Design the lid for the electronics opening on top of a robot's base. The opening is 38 × 162 mm, in a machined face about 54.8 × 198.8, with a 1 mm rubber gasket on it. M4 threads lie at ±19 across and ±91 along from its centre. An encoder board, 36 × 140 × 1.6, must come out with the lid so that its plugs can be reached; it has three M3 holes on its centre line, at −63, 0 and 63, and needs at least 5 mm of air above it. The base doesn't move, but dust and splashes reach the lid. Yearly need: 1,500.

Lid and board carrier are one flat piece: 2 mm steel sheet, laser-cut, deburred and painted. It measures 54 × 198 with corners of 5, so it ends about 0.4 inside the machined face all round and no edge overhangs. It laps the opening by 8 along the sides and by 18 at the ends.

The wide ends are where the four 4.5 screw holes go, 10 beyond the opening, so they pierce the gasket and not the room below.

Those four screws alone wouldn't close the long sides. Squeezing the two 8-wide strips of rubber by a fifth takes about 0.7 MPa, or 11 N for each millimetre of length. Over the 182 between them that would bow the 2 mm sheet by about 4, even with its ends held flat, so the rubber would stay loose midway and splashes could reach the board. Four more holes of 3.4, at ±23 across and ±30 along, therefore take M3 screws. The longest span is 61, and the bow, reckoned the same way, about 0.05. These holes lie in the middle of the 8-wide strips and leave 2.3 of rubber on either side.

The gasket's designer is asked for the same four holes of 3.4, and the base's designer for four blind M3 threads, 7 deep, under them in the machined face. M3 × 8 screws reach 5.2 into these, through the sheet and 0.8 of squeezed rubber.

Three holes of 4.2 on the centre line take pressed-in standoffs. With standoffs 8 long, set flush with the top, the board hangs 6 under the sheet. The board is then screwed on from below at the bench, and lifting the lid brings its sockets into the open. The standoffs are bored through, so the board's M3 screws are set in thread sealant to keep splashes from creeping down to it.

The part in build123d (millimetres):

```python
"""Base lid. x runs across the opening and y along it, counted from the robot's first axis, so the opening's centre lies at UPSTAND; the sheet's underside is at z = 0."""

from build123d import *

UPSTAND = (-285, 29)
UPSTAND_SIZE = (58, 202)
BOARD_HOLES = [(0, -63), (0, 0), (0, 63)]
STANDOFF = (4.2, 8)
SHEET = 2
CLEARANCE = {3: 3.4, 4: 4.5, 5: 5.5, 6: 6.6, 8: 9, 10: 11}


def corners(width, height, centre=(0, 0)):
    return [(centre[0] + a * width / 2, centre[1] + b * height / 2) for a, b in [(-1, -1), (1, -1), (1, 1), (-1, 1)]]


def machine(features):
    """Cuts seats, flats and holes from the part in hand."""
    add([cutter for feature in features for cutter in feature.cutters()], mode=Mode.SUBTRACT)


def outline(points):
    """A polygon; a third number rounds that corner."""
    with BuildSketch() as sketch:
        Polygon(*[point[:2] for point in points], align=None)
        for x, y, radius in [point for point in points if len(point) == 3]:
            fillet(sketch.vertices().sort_by_distance((x, y, 0))[0], radius)
    return sketch.face()


def oblong(width, height, radius, centre=(0, 0)):
    return outline([(*corner, radius) for corner in corners(width, height, centre)])


def discs(d, points):
    with BuildSketch() as sketch:
        with Locations(*points):
            Circle(d / 2)
    return sketch.sketch


UPSTAND_POINTS, BOARD_POINTS = corners(38, 182, UPSTAND), [(UPSTAND[0] + x, UPSTAND[1] + y) for x, y in BOARD_HOLES]
SIDE_POINTS = corners(46, 60, UPSTAND)  # M3 screws that hold the long sides down on the gasket


def base_lid_view():
    return oblong(UPSTAND_SIZE[0] - 4, UPSTAND_SIZE[1] - 4, 5, UPSTAND)


view = base_lid_view()
thickness = SHEET
openings = [discs(CLEARANCE[4], UPSTAND_POINTS), discs(CLEARANCE[3], SIDE_POINTS), discs(STANDOFF[0], BOARD_POINTS)]
taps = ()

with BuildPart() as sheet:
    with BuildSketch():
        add(view)
        for opening in openings:
            add(opening, mode=Mode.SUBTRACT)
    extrude(amount=thickness)
    if taps:
        machine(taps)

result = sheet.part
```
